At the top of each safety rope of a facade robot, something must meet the machine's limit switch as it climbs, and stop the rope lock if the switch fails. It sits on the rope's vertical swaged terminal, which is 18 mm in diameter and 100 mm long, with its underside level with the terminal's lower end. The plunger's tip stands 50 mm above the top of the lock, whose rope hole is 12 mm across at its mouth. Measured from the rope's axis, the switch plunger comes up parallel to it at 41 mm, with a tip 10 mm across, from a direction that is not fixed when the rope is rigged. A neighbouring terminal, also 18 mm across, hangs with its axis 69 mm away and must stay clear. The robot arrives at 0.16 m/s. The part stays outdoors in rain, must be fitted on site, and 40 are needed a year.

The plunger may arrive from any side, so the target is a full disc and needs no setting round the rope. The plunger's far edge lies at 41 + 5 = 46 mm. A disc of 110 mm reaches 55 mm and leaves 9 mm for sway. The next terminal's surface begins at about 60 mm, so there is little room to go larger.

The part is turned from free-cutting steel and zinc-plated against the rain. The disc is 5 mm thick. Above it stands a hub 36 mm across, 25 mm high overall, bored 18.2 mm to slide over the terminal. Its wall of nearly 9 mm gives an M6 set screw enough thread, and one key fixes the part on site. The screw needs thread lock: if it worked loose, the disc, of about 0.5 kg, would slide down the rope onto the robot, and the switch would lose its target. The flat side faces down, so plunger and lock meet a plain surface. It must be set level with the terminal's lower end: the lock then meets the terminal as well, and its push doesn't hang on the set screw alone. More than 50 mm higher, the lock would meet the terminal before the plunger reached the disc.

CAD program (CadQuery, mm):

```python
"""Striker."""

import cadquery as cq

STRIKER_D, STRIKER_T, STRIKER_HUB, STRIKER_L = 110, 5, 36, 25
SWAGE_D = 18
STRIKER_SCREW_Z = (STRIKER_T + STRIKER_L) / 2

striker = (
    cq.Workplane("XY")
    .circle(STRIKER_D / 2)
    .extrude(STRIKER_T)
    .edges("%CIRCLE")
    .chamfer(0.5)
    .faces(">Z")
    .workplane()
    .circle(STRIKER_HUB / 2)
    .extrude(STRIKER_L - STRIKER_T)
    .faces(">Z")
    .edges()
    .chamfer(1)
    .faces(">Z")
    .workplane()
    .hole(SWAGE_D + 0.2)
    .edges("%CIRCLE")
    .edges(cq.selectors.RadiusNthSelector(0))
    .chamfer(0.5)
)

screw_hole = (
    cq.Workplane("YZ", origin=(0, 0, STRIKER_SCREW_Z))
    .circle(6 / 2)
    .extrude(STRIKER_HUB / 2)
)

result = striker.cut(screw_hole)
```
